Inside a drone's body, a 45 g autopilot needs a platform above the circuit boards. Taking the platform's centre as datum, four M3 threaded spacers, 5.5 mm across flats, carry it at ±22 mm across and ±44 mm along; the autopilot stands on four gel mounts, 8 mm across, whose M3 studs point down 6 mm at ±15.25 mm both ways and take lock nuts from below. The autopilot is 44 mm wide and 60 mm long with plugs in both short ends, and a 2.5 mm lead rises from the board beneath, 36 to 42 mm along and within 8 mm of the centreline. Walls and frames leave 110 x 110 mm, and the next board is 12 mm below. The autopilot rides on the mounts at 28 Hz, so the platform must not be a soft spring itself; 200 are needed a year.

The load is under half a newton at rest, so a flat plate will do. I rout it from 1.5 mm phenolic laminate, which is light and insulates above a live board. With 1.5 mm of plate, a 6 mm stud leaves 4.5 mm for its lock nut.

The outline is 54 x 98 mm with 4 mm corners, which leaves 5 mm from each spacer's centre to the edge. All eight fixing holes are 3.2 mm. Counted as two 11 mm strips spanning 88 mm, it is still about three times as stiff as the mounts.

Leads must reach both plug ends, so there is a 32 x 23 mm opening at each end, from 22 to 45 mm along. The rising lead, whose far side is at 43.3 mm, passes through one. This leaves a strip 4 mm wide at each end of the plate. It carries nothing, but it must survive handling: openings that ended at 48 mm would leave only 1 mm, which can break. A 24 mm hole goes through the centre.

CAD program (FreeCAD, mm):

```python
"""Autopilot tray."""

import FreeCAD as App
import Part
from FreeCAD import Vector

PLATE = 1.5
STACK_HOLES = (44, 88)
TRAY = (54, 98)
DAMPER_PITCH = 30.5


def grid(x, y):
    return [(a * x / 2, b * y / 2) for a in (-1, 1) for b in (-1, 1)]


def holes(shape, places, d):
    for x, y in places:
        shape = shape.cut(Part.makeCylinder(d / 2, PLATE + 2, Vector(x, y, -1)))
    return shape


def slab(sketch, low, high):
    """Extrudes a sketch between two heights over a plane."""
    return sketch.translated(Vector(0, 0, low)).extrude(Vector(0, 0, high - low))


def pad(w, h, r, at=(0, 0)):
    x, y = w / 2, h / 2
    up = Vector(0, 0, 1)
    wire = Part.Wire([
        Part.makeLine(Vector(-x + r, -y, 0), Vector(x - r, -y, 0)),
        Part.makeCircle(r, Vector(x - r, -y + r, 0), up, 270, 360),
        Part.makeLine(Vector(x, -y + r, 0), Vector(x, y - r, 0)),
        Part.makeCircle(r, Vector(x - r, y - r, 0), up, 0, 90),
        Part.makeLine(Vector(x - r, y, 0), Vector(-x + r, y, 0)),
        Part.makeCircle(r, Vector(-x + r, y - r, 0), up, 90, 180),
        Part.makeLine(Vector(-x, y - r, 0), Vector(-x, -y + r, 0)),
        Part.makeCircle(r, Vector(-x + r, -y + r, 0), up, 180, 270),
    ])
    return Part.Face(wire).translated(Vector(at[0], at[1], 0))


def make_stack_plate(size, thickness):
    plate = slab(pad(*size, 4), 0, thickness)
    return holes(plate, grid(*STACK_HOLES), 3.2)


tray = make_stack_plate(TRAY, PLATE)
tray = holes(tray, grid(DAMPER_PITCH, DAMPER_PITCH), 3.2)
for at in [(0, -33.5), (0, 33.5)]:
    tray = tray.cut(slab(pad(32, 23, 4, at), -1, PLATE + 1))      # cable ways; they leave 4 at each end
tray = holes(tray, [(0, 0)], 24)

result = tray
Part.show(result)
```
